- Closes the top of a vacuum cleaner's lift-out dust box; staff take it off daily to empty the box.
- Datum: the box's rim. The box is 82 × 188 mm outside, with 12 mm corners and 2 mm walls.
- A fixed 12 mm post passes up through the centre, inside a tube that ends level with the rim.
- A filter, 60 mm across, stands 50 mm from the centre along the box; its top is 4.2 mm below the rim.
- A foam strip, 5 mm thick and 5 mm high, is available as the seal.
- Above, a foam ring of 50 mm presses down round the post. A rigid frame lies 6.5 mm over the rim.
- Suction is 0.05 bar.
- Yearly need: 1,500.

Suction pulls the cover onto the box with 0.005 MPa × 78 × 184 mm = 72 N, so it needs no latch, only a seat and a seal. I mould it in ABS.

A 2 mm plate covers the rim. Taken as a strip spanning 78 mm, it bends at 0.75 × 0.005 × 78² / 2² = 5.7 MPa, which ABS stands. The tube's end also props it in the middle.

Below the plate a ring reaches 7 mm into the box and stands 3.5 mm from its walls. The 5 mm foam strip, bonded round it, is squeezed by 1.5 mm, so it both seals and grips. The ring is hollow, with a 1.6 mm wall, because the filter's top stands within its depth.

Two ribs, 44 mm long and 4 mm high, serve as finger grips. They end 0.5 mm under the frame and lie outside the 50 mm foam ring. The post passes a 13 mm hole.

CAD program (CadQuery, mm):

```python
"""Dust box cover. The box's rim lies at z = 299, and the post's axis is the z axis."""

import cadquery as cq

THIN = 2
TANK_Y = 94
BIN_X = 41
BIN_TOP = 299
SEAL_GAP = 3.5
DRAFT = 1
SIDES = (1, -1)


def rounded(width, height, radius):
    return cq.Sketch().rect(width, height).vertices().fillet(radius).reset()


def bin_plan(inset):
    plan = rounded(2 * (BIN_X - inset), 2 * (TANK_Y - inset), 12 - inset)
    return cq.Workplane("XY", origin=(0, 0, BIN_TOP)).placeSketch(plan)


ribs = (
    cq.Workplane("XY", origin=(0, 0, BIN_TOP + THIN))
    .pushPoints([(0, side * 55) for side in SIDES])
    .placeSketch(rounded(1.6, 44, 0.6))
    .extrude(4, taper=DRAFT)
)

cover = (
    bin_plan(0)
    .extrude(THIN)
    .union(bin_plan(THIN + SEAL_GAP).extrude(-7, taper=DRAFT))
    .cut(bin_plan(THIN + SEAL_GAP + 1.6).extrude(-7, taper=-DRAFT))
    .union(ribs)
    .cut(cq.Workplane("XY", origin=(0, 0, BIN_TOP)).circle(13 / 2).extrude(THIN))
)

result = cover
```
